A toy robot's turret drives itself round on a fixed gear on the hub. The same piece keeps the turret from lifting off.

Heights are from the top of the hub's collar, radii from the turning axis.

- Collar: 60 mm bore, 64 mm outside. Four screw bosses, 5.3 mm across, stand flush with it at radius 29, 90 degrees apart, for 2.6 mm tapping screws.
- Turret floor: top face at −0.2 mm, with a round opening of 66.8 mm.
- Driving pinion: 10 teeth, module 0.6, profile shift +0.35, axis at radius 42, teeth from 0.2 to 3.6 mm high.
- Above 3.6 mm, the pinion's own wheel sweeps in to radius 32.6.
- Through the gear's middle, the turret's walking drive reaches down into the hub. It turns with the turret and sweeps out to radius 24.4.
- Loads: 16 N at the teeth when the drive slips, and about 7 N upwards from the floor when a child lifts the robot by its turret.
- Greased, indoors; 100,000 a year.

The pinion and its 42 mm centre distance call for 2 × 42 / 0.6 − 10 = 130 teeth, shifted −0.35 to suit the pinion. Moulded acetal gives the teeth and a greased sliding face in one piece.

The toothed rim is 3.1 mm high, which leaves 0.5 mm below the sweeping wheel. Inside a 72 mm circle the face drops to 2 mm to seat the screws. Their heads stand higher than the rim but reach only to radius 31.5, inside the wheel's sweep. The 52.2 mm bore clears the walking drive by 1.7 mm all round.

Below, a 1.6 mm lip of 59.9 mm diameter centres the gear in the collar. Gaps in the lip fit round the four bosses and stop it from turning. From the floor's opening to the tooth roots, 4.6 mm of flat underside overlaps the turret floor and holds it down.

The part in CadQuery (millimetres):

```python
"""Ring gear."""

import math
import cadquery as cq

DRAFT = 1.0
BIG_CLEAR = 2.9
BIG_BOSS = 5.6
COLLAR_R = 32
RING_SCREW_R = 29
RING_FACE = 3.1
MODULE, SHIFT, BACKLASH = 0.6, 0.35, 0.05
RING_TEETH = 130


def polar(radius, angle):
    return (radius * math.cos(math.radians(angle)), radius * math.sin(math.radians(angle)))


def lean(height, draft=DRAFT):
    return abs(height) * math.tan(math.radians(draft))


def involute(r, base):
    a = math.acos(min(base / r, 1))
    return math.tan(a) - a


def gear(count, shift, height, module=MODULE):
    """An involute gear with a tooth on +x, its root outside the base circle."""
    pitch = module * count / 2
    base, root = pitch * math.cos(math.radians(20)), pitch - module * (1.25 - shift)
    tip = pitch + module * (shift + 1)
    middle = (root + tip) / 2
    half = (module * (math.pi / 2 + 2 * shift * math.tan(math.radians(20))) - BACKLASH) / (2 * pitch) + involute(pitch, base)

    def spot(r, k, way):
        return polar(r, 360 * k / count + way * math.degrees(half - involute(r, base)))

    profile = cq.Workplane("XY").moveTo(*spot(root, 0, -1))
    for k in range(count):
        profile = (
            profile.threePointArc(spot(middle, k, -1), spot(tip, k, -1))
            .lineTo(*spot(tip, k, 1))
            .threePointArc(spot(middle, k, 1), spot(root, k, 1))
            .threePointArc(polar(root, 180 * (2 * k + 1) / count), spot(root, k + 1, -1))
        )
    return profile.close().extrude(height)


RING_SCREWS = [polar(RING_SCREW_R, 90 * k) for k in range(4)]

ring = gear(RING_TEETH, -SHIFT, RING_FACE)

bore_r = RING_SCREW_R - 2.9
opening = (
    cq.Workplane("XZ")
    .polyline([
        (0, 0),
        (bore_r, 0),
        (bore_r, 2),
        (36 - lean(RING_FACE - 2), 2),
        (36, RING_FACE),
        (0, RING_FACE),
    ])
    .close()
    .revolve(360, (0, 0), (0, 1))
)
ring = ring.cut(opening)

# A lip centres it in the hub's collar; the screw bosses clock it
lip = COLLAR_R - 2.05
collar = (
    cq.Workplane("XZ")
    .polyline([(lip - 1.4, 0), (lip - 1.3, -1.6), (lip - 0.4, -1.6), (lip - 0.02, -1.2), (lip, 0)])
    .close()
    .revolve(360, (0, 0), (0, 1))
)
ring = ring.union(collar)

bosses = cq.Workplane("XY").pushPoints(RING_SCREWS).circle((BIG_BOSS + 0.1) / 2).extrude(-2)
screws = cq.Workplane("XY").pushPoints(RING_SCREWS).circle(BIG_CLEAR / 2).extrude(RING_FACE)
ring = ring.cut(bosses).cut(screws)

result = ring
```
